A 200 W servo motor turns a robot's forearm through this pinion and a hollow reducer. The motor's shaft is 14 mm across and reaches 26 mm beyond its shoulder, the datum, with a key 5 mm wide that lies 2 to 24 mm from it. The mating wheel has 48 teeth of module 1.5, lies 58.5 mm away, and its teeth span 12 to 24 mm from the datum. Motor and pinion go in together through a 50 mm bore. Peak motor torque is 1.92 N m, and speed reaches 5,600 rpm with frequent reversals, in grease. The reducer behind the wheel divides any play by 50. One goes into each of 1,000 robots a year.

The centre distance leaves 2 × 58.5/1.5 − 48 = 30 teeth. Their outside is 48 mm, which passes the 50 mm bore with 1 mm to spare all round.

The tooth load is small: 1.92 N m at a radius of 22.5 mm is 85 N. Wear decides the material, as the pitch line runs at 13 m/s and keeps reversing. I use 16MnCr5, turned, broached, hobbed and case-hardened, with the bore ground afterwards. The teeth are cut 0.09 mm thin to bear what hardening moves them, which the reducer makes harmless.

The toothed part runs from 11 to 25 mm, 1 mm past the wheel on both sides, so an axial error costs no contact. Behind it a 28 mm hub leaves room for an M5 set screw that presses on the key and holds the pinion along the shaft. The keyway runs right through, as a broach requires.

The model, in build123d:

```python
"""J4 pinion."""

import math
from dataclasses import dataclass
from build123d import *

LEAD = 0.5  # lead-in chamfer
PITCH = {3: 0.5, 4: 0.7, 5: 0.8, 6: 1, 8: 1.25, 10: 1.5, 12: 1.75, 16: 2, 25: 1.5, 32: 1.5}


@dataclass(frozen=True)
class Servo:
    """The data of an AC servo motor with a standard square flange"""
    watts: int
    torque: float
    amps: float
    grams: int
    flange: int
    flange_t: int
    pilot: int
    circle: int
    screw: int
    shaft: int
    shaft_l: int
    key: int  # width of the shaft's key, DIN 6885
    lengths: tuple  # stator, brake, encoder
    sockets: tuple  # power and encoder socket, behind the flange
    socket_shift: int = 0
    sealed: bool = False  # angled round sockets, IP67, for a motor whose plugs lie in no closed room


ROLL_SERVO = Servo(200, 0.64, 1.5, 1300, 60, 8, 50, 70, 5, 14, 30, 5, (58, 32, 24), (24, 46))
KEYWAY_RISE = {3: 1.4, 4: 1.8, 5: 2.3, 6: 2.8}
J4_MODULE = 1.5
J4_PINION_TEETH = 30


def level(z, x=0, y=0, way=1):
    """A plane that looks up (or down); its sketch axes are x and y."""
    return Plane((x, y, z), (1, 0, 0), (0, 0, way))


def front(x, y=0, z=0, way=1):
    """A plane that looks forward (or back); looking forward, its sketch axes are y and z."""
    return Plane((x, y, z), (0, 1, 0), (way, 0, 0))


def oblong(u0, u1, v0, v1, radius=0):
    return [(u0, v0, radius), (u1, v0, radius), (u1, v1, radius), (u0, v1, radius)]


def outline(corners, inset=0):
    """A circle of that radius, or a polygon of (u, v, corner radius), anticlockwise; moved inward by inset."""
    if not isinstance(corners, list):
        return Wire.make_circle(corners - inset)
    bends = []
    for before, here, after in zip(corners[-1:] + corners[:-1], corners, corners[1:] + corners[:1]):
        point = Vector(here[:2])
        come, go = (point - Vector(before[:2])).normalized(), (Vector(after[:2]) - point).normalized()
        turn = math.atan2(come.cross(go).Z, come.dot(go))
        inward = Vector(0, 0, 1).cross(come + go).normalized()
        point += inward * inset / math.cos(turn / 2)
        radius = max(here[2] - math.copysign(1, turn) * inset, 0.5) if here[2] else 0
        leg = radius * math.tan(abs(turn) / 2)
        bends.append((point - come * leg, point + inward * math.copysign(radius / math.cos(turn / 2) - radius, turn), point + go * leg, radius))
    edges = []
    for (start, middle, end, radius), following in zip(bends, bends[1:] + bends[:1]):
        if radius:
            edges.append(Edge.make_three_point_arc(start, middle, end))
        if (following[0] - end).length > 1e-6:
            edges.append(Edge.make_line(end, following[0]))
    return Wire(edges)


def spun(profile, plane=Plane.XY):
    """A half section of (radius, height) or (radius, height, corner radius), revolved about the plane's normal."""
    return plane * Solid.revolve(Plane.XZ * Face(outline([(*p, 0)[:3] for p in profile])), 360, Axis.Z)


def turned(profile, mode=Mode.ADD):
    """Revolves a half section about z."""
    revolve(Plane.XZ * Face(outline([(*p, 0)[:3] for p in profile])), Axis.Z, mode=mode)


def extruded(corners, low, high, mode=Mode.ADD):
    """Extrudes an outline from z = low to high."""
    extrude(level(low) * Face(outline(corners)), high - low, dir=(0, 0, 1), mode=mode)


def handed(plane):
    return 1 if sum(plane.y_dir) > 0 else -1


@dataclass
class Holes:
    """A pattern of drilled, tapped or reamed holes; sink is a spot face or counterbore (diameter, height) over the plane."""
    plane: Plane
    points: list
    d: float
    depth: float
    kind: str = "drill"
    sink: tuple = None
    fine: float = None
    way: float = 0  # the drill goes on this deep
    point: float = 140
    countersink: float = 0

    @property
    def pitch(self):
        return self.fine or PITCH[self.d]

    @property
    def core(self):
        return round(self.d - self.pitch + 0.01, 1) if self.kind == "tap" else round(self.d - (0.2 if self.d < 13 else 0.5) * (self.kind == "ream"), 1)

    @property
    def drilled(self):
        return self.way or self.depth + (2 * self.pitch if self.kind == "tap" else self.kind == "ream")

    def places(self):
        return [self.plane.location * Pos(u, v * handed(self.plane)) for u, v in self.points]

    def solids(self):
        r, core = self.d / 2, (self.core if self.drilled > self.depth else self.d) / 2
        profile = [(0, -self.drilled - core / math.tan(math.radians(self.point / 2))), (core, -self.drilled)]
        if core < r:
            profile += [(core, -self.depth), (r, -self.depth)]
        profile += [(r, r - self.countersink / 2), (self.countersink / 2, 0)] if self.countersink else [(r, 0)]
        profile += [(self.sink[0] / 2, 0), (self.sink[0] / 2, self.sink[1]), (0, self.sink[1])] if self.sink else [(0, 0)]
        hole = spun(profile)
        return [place * hole for place in self.places()]


def tapped(plane, points, d, depth, sink=None, way=0):
    return Holes(plane, points, d, depth, "tap", sink, way=way)


def machine(*features):
    if features:
        add([solid for feature in features for solid in feature.solids()], mode=Mode.SUBTRACT)


MIDDLE = [(0, 0)]


@dataclass
class Round:
    """A turned piece that stands on z = 0: its outside and its bore as steps of (diameter, up to z), with broken edges."""
    outer: list
    inner: list = ()
    lead: float = LEAD
    root: float = 0  # a bevel in the corner where it steps down

    @property
    def length(self):
        return self.outer[-1][1]

    def chain(self, steps, way):
        points = [(steps[0][0] / 2 - way * self.lead, 0), (steps[0][0] / 2, self.lead)]
        for (d, z), (following, _) in zip(steps, steps[1:]):
            edge = round(min(self.lead, abs(following - d) / 5), 1)
            if (following - d) * way > 0:
                points += [(d / 2, z), (following / 2 - way * edge, z), (following / 2, z + edge)]
            else:
                points += [(d / 2, z - edge), (d / 2 - way * edge, z), (following / 2 + way * self.root, z), (following / 2, z + self.root)]
        return [*dict.fromkeys(points), (steps[-1][0] / 2, self.length - self.lead), (steps[-1][0] / 2 - way * self.lead, self.length)]

    def section(self):
        return self.chain(self.outer, 1) + (self.chain(self.inner, -1)[::-1] if self.inner else [(0, self.length), (0, 0)])


BACKLASH = 0.06  # of the module


@dataclass
class Teeth:
    """Involute spur teeth of 20 degrees from z = low to high, one of them on x."""
    module: float
    count: int
    low: float
    high: float
    backlash: float = BACKLASH

    @property
    def outside(self):
        return self.module * (self.count + 2)

    def solids(self):
        pitch, pressure = self.module * self.count / 2, math.radians(20)
        base, root, tip = pitch * math.cos(pressure), pitch - 1.25 * self.module, pitch + 1.1 * self.module

        def flank(radius):
            roll = math.acos(min(base / radius, 1))
            half = (math.pi / 2 + self.backlash) / self.count - math.tan(pressure) + pressure + math.tan(roll) - roll
            return Vector(radius * math.cos(half), radius * math.sin(half))

        start = max(base, root + 0.2 * self.module)
        upper = [flank(radius) for radius in (root, start, (start + tip) / 2, tip)]
        lower = [Vector(p.X, -p.Y) for p in upper]
        far = Vector(tip + self.module, 0)
        edges = [Edge.make_line(lower[0], upper[0])]
        for points in (upper, lower):
            edges += [Edge.make_line(*points[:2]), Edge.make_three_point_arc(*points[1:]), Edge.make_line(points[-1], far)]
        gap = Solid.extrude(Face(Wire(edges)), (0, 0, self.high - self.low))
        return [Pos(0, 0, self.low) * Rot(0, 0, 360 * (k + 0.5) / self.count) * gap for k in range(self.count)]


def set_screw_hole(z, outside, bore, d):
    return tapped(front(outside / 2, 0, z), MIDDLE, d, (outside - bore) / 2 + 2)


def keyway(shaft, key, low, high):
    """DIN 6885, in a hub, on x."""
    extruded(oblong(0, shaft / 2 + KEYWAY_RISE[key], -key / 2, key / 2), low, high, Mode.SUBTRACT)


J4_PINION_GEAR = Teeth(J4_MODULE, J4_PINION_TEETH, 11, 25)
J4_PINION = Round([(28, J4_PINION_GEAR.low), (J4_PINION_GEAR.outside, J4_PINION_GEAR.high)], [(ROLL_SERVO.shaft, J4_PINION_GEAR.high)])
J4_PINION_SCREW = set_screw_hole(5.5, 28, ROLL_SERVO.shaft, 5)
blank = J4_PINION
teeth = J4_PINION_GEAR
screw = J4_PINION_SCREW
servo = ROLL_SERVO

with BuildPart() as pinion:
    turned(blank.section())
    keyway(servo.shaft, servo.key, 0, blank.length)
    machine(teeth, screw)

result = pinion.part
```
